Shuts off a 21 MPa oil supply when its pilot pressure is applied, and opens when that is vented.

- Datum: front face of a hardened seat, 16 mm bore, with a 0.3 mm land at 45°. Supply comes through the seat
- Slides in a 24 mm reamed bore behind the datum
- Outlet: a 14.5 mm side hole, centred 10 mm behind the datum; flow up to 114 L/min
- A plug's flat face, 103 mm behind the datum, is the open stop; at least 7 mm of lift is needed
- Pilot oil enters from the side, just ahead of the plug, where the bore is widened to 31 mm over the last 13 mm, and must act even when the part rests on the plug
- Spring: 14 mm outside, 2 mm wire, 11 coils, 55 mm free, 48.3 mm when shut, seated on the plug
- Opens and shuts with every start and stop
- 150 a year

Pilot pressure must beat the supply by area. The skirt is 23.96 mm, so the pilot pushes with 9.5 kN against 4.5 kN on the 16.6 mm land. That holds it shut. Once it is open, the supply presses on the whole skirt area too and cancels the pilot, so the spring must close the part, with pressure or without: it pushes with at least 120 N at the open stop and 55 N at the seat.

- **Nose:** a 45° cone on a 20 mm neck. The ring of space around the neck, 138 mm², passes 114 L/min at 14 m/s to the side hole.
- **Length:** 96 mm, which leaves 8.3 mm of lift.
- **Rear pocket:** 15.5 mm wide and 40 mm deep; it holds the spring and leaves room for it in the lift.
- **Cross hole:** 3 mm, 6 mm from the rear face. It feeds pilot oil into the pocket when the plug covers the rear.
- **Four shallow grooves:** they even out the pressure round the skirt, so that it doesn't stick.

16MnCr5 is turned, case-hardened to 60 HRC for the seat's blows, then ground on skirt and cone.

CAD program (build123d, mm):

```python
"""Poppet. z = 0 is its rear face and the nose points up; when shut, the seat's front face lies at z = 94.7."""

import math
from collections import namedtuple
from build123d import *

POPPET_BORE = 24
POPPET_D, POPPET_L, POPPET_NECK, POPPET_NECK_L, POPPET_NOSE = 23.96, 96, 20, 23, 3
POPPET_POCKET, POPPET_POCKET_L, POPPET_POCKET_R = 15.5, 40, 0.7
POPPET_FEED = (3, 6)  # cross hole that lets pilot oil behind the open poppet: diameter, from the rear face
POPPET_GROOVES, POPPET_GROOVE = (20, 35, 50, 65), (1, 0.6)
UP = (0, 0, 1)
DOWN = (0, 0, -1)
LEFT = (-1, 0, 0)
FAR = (0, 1, 0)
ON_BASE = (Align.CENTER, Align.CENTER, Align.MIN)
Drilling = namedtuple("Drilling", "at way d depth thread seat ream angle port", defaults=(None, None, None, 140, None))


def in_jig(*holes):
    """Holes from the drill press end in a twist drill's point."""
    return [h._replace(angle=118) for h in holes]


def taper(size):
    """A port's mouth as (diameter, depth): the O-ring's taper, and 45 degrees on to the thread."""
    throat = size.mouth - 2 * size.deep * math.tan(math.radians(size.angle))
    return [(size.mouth, 0), (throat, size.deep), (size.m, size.deep + (throat - size.m) / 2)]


POPPET_HOLES = {"pilot feed": in_jig(Drilling((POPPET_BORE / 2, 0, POPPET_FEED[1]), LEFT, POPPET_FEED[0], POPPET_BORE + 1))}


def point(d, angle=140):
    """The height of a drill's point; drills over 25 mm have a flat end."""
    return d / 2 / math.tan(math.radians(angle / 2)) if d <= 25 and angle < 180 else 0


def every(table):
    return [h for holes in table.values() for h in holes]


def outline(points, plane=Plane.XY, rounds=()):
    """A sketch through the points; rounds: (point, radius) for the corners that are rounded."""
    with BuildSketch() as sketch:
        with BuildLine():
            Polyline(*points, close=True)
        make_face()
        for corner, radius in rounds:
            fillet(sketch.vertices().sort_by_distance((*corner, 0))[0], radius)
    return plane * sketch.sketch


def spin(points, mode=Mode.ADD, axis=Axis.Z):
    """Revolves a half section of (diameter, height) points."""
    flat = Plane.XZ if axis == Axis.Z else Plane((0, 0, 0), x_dir=FAR, z_dir=DOWN)
    revolve(outline([(d / 2, z) for d, z in points], flat), axis, mode=mode)


def ring(inner, outer, start, width):
    return [(inner, start), (outer, start), (outer, start + width), (inner, start + width)]


def facing(at, way, x_dir=None):
    return Plane(at, x_dir=x_dir, z_dir=way).location


def peg(d, length, at=(0, 0, 0), way=UP, mode=Mode.ADD):
    with Locations(facing(at, way)):
        Cylinder(d / 2, length, align=ON_BASE, mode=mode)


def passage(d, length, at=(0, 0, 0), way=UP):
    peg(d, length, at, way, Mode.SUBTRACT)


def drill(holes):
    """Cuts each hole with its point, thread, reamed length, and seat or taper."""
    for h in holes:
        steps = [s for s in (h.seat, h.thread and (h.thread[0], h.thread[2]), h.ream, h.d and (h.d, h.depth)) if s]
        section = [(0, -1)]
        if h.port:
            section += [(h.port.mouth / 2, -1), *((d / 2, depth) for d, depth in taper(h.port))]
        top = section[-1][1]
        for d, depth in steps:
            section += [(d / 2, top)] * (section[-1] != (d / 2, top)) + [(d / 2, depth)]
            top = depth
        section.append((0, top + point(h.d, h.angle)))
        with BuildPart(mode=Mode.PRIVATE) as tool:
            revolve(outline(section, Plane.XZ), Axis.Z)
        add(facing(h.at, h.way) * tool.part, mode=Mode.SUBTRACT)


POPPET_SECTION = [(POPPET_D - 1.6, 0), (POPPET_D, 0.8), (POPPET_D, POPPET_L - POPPET_NECK_L - 2), (POPPET_NECK, POPPET_L - POPPET_NECK_L),
                  (POPPET_NECK, POPPET_L - POPPET_NOSE), (POPPET_NECK - 2 * POPPET_NOSE, POPPET_L)]

with BuildPart() as poppet:
    spin([(0, 0), *POPPET_SECTION, (0, POPPET_L)])
    for at in POPPET_GROOVES:  # pressure-balancing grooves
        spin(ring(POPPET_D - 2 * POPPET_GROOVE[1], POPPET_BORE + 1, at, POPPET_GROOVE[0]), Mode.SUBTRACT)
    passage(POPPET_POCKET, POPPET_POCKET_L)
    fillet(poppet.edges().filter_by_position(Axis.Z, POPPET_POCKET_L, POPPET_POCKET_L), POPPET_POCKET_R)
    drill(every(POPPET_HOLES))

result = poppet.part
```
